When the fine filter of a clean bench is changed, the new one, 6.5 kg and 1130 x 690 x 69 mm, slides in upright from the rear on two of these parts, 540 mm to each side of the centreline, and then stands on them. Measured from the pressure chamber's floor and the inner face of its front wall, the filter must come to rest 31.3 mm up and 4 to 73 mm back, after crossing a rear lip 18.8 mm high at 213.6 mm and passing over 12.7 mm posts that are centred 18.3 mm up and reach 73 mm back. A bar 3.04 mm thick lies on the wall out to 530 mm from the centreline, and the floor is free from 511 to 565 mm; one part may briefly take the whole 64 N, and 600 are needed a year.

The filter has to climb from the lip to its final height without being lifted by hand at the far end. The part is therefore a runner with a ramp: an angle of 3.04 mm DC01 steel, laser cut, folded once, welded to the floor and powder coated.

Its upright leg is 31.3 mm high, which sets the filter's height and carries it 6.6 mm above the posts. At the rear the edge starts 0.5 mm below the lip, so the filter runs onto it without catching. It then rises 13 mm over 45 mm, about 16 degrees. The level part begins 92 mm before the posts, more than the filter's 69 mm, so the filter stands level before it reaches them.

The runner is 206 mm long and stops 3.8 mm short of wall and lip, clear of the bar and of the bends in the floor sheet. The foot, 21.5 mm wide, points the same way on both sides, so one part serves for both.

CAD program (CadQuery, mm):

```python
"""Filter rest.

z = 0 is the chamber's floor, x = 0 the middle of the upright leg's thickness.
y = 0 is the middle of the length, 106.8 mm behind the front wall's inner face; +y points to the rear.
"""

import cadquery as cq

T, PLATE_T = 1.21, 3.04
DECK_Z = 725
TOP_Z = 770
SOFFIT_Z = 1435
HEPA_H = 690
HEPA_Z = (TOP_Z + SOFFIT_Z) / 2
REST_L = 206
REST_RAMP = (45, 13)

h, (run, rise) = HEPA_Z - HEPA_H / 2 - DECK_Z - T, REST_RAMP

runner = (
    cq.Workplane("XZ")
    .moveTo(-PLATE_T / 2, h)
    .lineTo(-PLATE_T / 2, 2 * PLATE_T)
    .tangentArcPoint((1.5 * PLATE_T, 0), relative=False)
    .lineTo(20, 0)
    .lineTo(20, PLATE_T)
    .lineTo(1.5 * PLATE_T, PLATE_T)
    .tangentArcPoint((PLATE_T / 2, 2 * PLATE_T), relative=False)
    .lineTo(PLATE_T / 2, h)
    .close()
    .extrude(REST_L / 2, both=True)
)

ramp = (
    cq.Workplane("YZ")
    .polyline([(REST_L / 2 - run, h), (REST_L / 2, h - rise), (REST_L / 2, h)])
    .close()
    .extrude(PLATE_T, both=True)
)

result = runner.cut(ramp)
```
